Between the round base of a service robot and the column above it lies one structural floor. All positions are (left, rearward) in mm from the robot's vertical axis. Below, six posts with M6 threads stand at (±96, -68), (±207, -22) and (±165, 115). Above, four column posts with M5 threads stand at (±125, ±125), and eight M5 pillars at (±67, -156), (±156, ±67) and (±83, 154). A tray with a 17 kg tank rests on the middle. The column weighs some 14 kg more, and people push it with up to 45 N, 820 mm higher up. Cables rise at (161, ±15) and (-165, 15) through 20 mm grommets, and a 12 mm pipe passes at (-129, 47). Two sensors on M4 brackets look out and down over the front rim, 15 degrees to each side. Each bracket has two screws, 162 out from the axis along the sensor's bearing and 12 to either side of it, and the sensor's line of sight passes this floor at radius 213. The cover round it leaves a radius of 231.5. Yearly need: 300.

Posts below and above don't line up, so this part works in bending. The worst place is a front column post, 64 mm from the nearest base post. The push gives 45 N × 820 mm / 250 mm = 148 N for the pair, 74 N each; with its share of weight I take 150 N. That makes 9.6 N m, and over a 100 mm width of 3 mm plate, 64 MPa. S235 carries it easily.

It is a flat disc of radius 230, laser cut, so it fills the cover with 1.5 mm to spare. Holes of 6.6 and 5.5 pass the post screws. Eight 5 mm holes take clinched studs for the pillars, so these screw on from above. Four M4 holes are tapped for the sensor brackets.

Two notches, 16 wide and reaching in to radius 200, open the rim where the sensors look down. Edges are broken on both faces before powder coating, which holds better on them.

The part in CadQuery (millimetres):

```python
"""Upper plate."""

import math
import cadquery as cq

WALL = 3
BOND = 0.15
HALF = 181
CROWN_R = 500
CLEAT_HOLE = 17
CLEAT_ANGLE = 8
TAB_ANGLE = 10
AHEAD_ANGLES = (-15, 15)
AHEAD_SCREW = (162, 12)
AHEAD_NOTCH = (200, 16)
BASE_POSTS = ((96, -68), (207, -22), (165, 115))
UPPER_T = 3
UPPER_R = 230
POST_XY = 125
HARNESS, SENSOR_WAY, HARNESS_D = ((161, -15), (161, 15)), (-165, 15), 20
SPILL_AT = (-129, 47)
SPILL_D = 12


def bearing(r, angle, z=0):
    """A point at that angle from straight ahead, toward the robot's left."""
    return cq.Vector(r * math.sin(math.radians(angle)), -r * math.cos(math.radians(angle)), z)


def crown(side, lean, inset=0):
    """A point on a bowed face of the column, that far inside it; side 0 is the front, 90 the left."""
    point = bearing(HALF - CROWN_R, side) + bearing(CROWN_R - inset, side + lean)
    return point.x, point.y


def both(x, y):
    return [(-x, y), (x, y)]


def four(dx, dy, x=0, y=0):
    """The corners of a rectangle of those pitches."""
    return [(x + i * dx / 2, y + j * dy / 2) for j in (-1, 1) for i in (-1, 1)]


BASE_POST_PLACES = [p for x, y in BASE_POSTS for p in both(x, y)]
POSTS = four(2 * POST_XY, 2 * POST_XY)
SIDES = (0, 90, 270, 180)  # front, left, right, rear
CLEATS = [(side, s * (TAB_ANGLE if side == 180 else CLEAT_ANGLE)) for side in SIDES for s in (-1, 1)]
CLEAT_SCREWS = [crown(side, lean, WALL + BOND + CLEAT_HOLE) for side, lean in CLEATS]
AHEAD_FEET = [(AHEAD_SCREW[0], s * AHEAD_SCREW[1]) for s in (-1, 1)]

plate = (
    cq.Workplane("XY")
    .circle(UPPER_R)
    .extrude(UPPER_T)
    .faces(">Z")
    .workplane(origin=(0, 0, UPPER_T))
    .pushPoints(BASE_POST_PLACES)
    .hole(6.6)
    .pushPoints(POSTS)
    .hole(5.5)
    .pushPoints([*HARNESS, SENSOR_WAY])
    .hole(HARNESS_D)
    .pushPoints([SPILL_AT])
    .hole(SPILL_D + 3)
    .pushPoints(CLEAT_SCREWS)
    .hole(5)
)

# A rim notch and its two screw holes, drawn along x
notch = (
    cq.Workplane("XY")
    .box(2 * (UPPER_R - AHEAD_NOTCH[0]), AHEAD_NOTCH[1], UPPER_T, centered=(True, True, False))
    .edges("|Z")
    .fillet(4)
    .translate((UPPER_R, 0, 0))
)
screws = cq.Workplane("XY").pushPoints(AHEAD_FEET).circle(4 / 2).extrude(UPPER_T)
ahead = notch.union(screws)

for angle in AHEAD_ANGLES:
    plate = plate.cut(ahead.rotate((0, 0, 0), (0, 0, 1), angle - 90))

result = plate
```
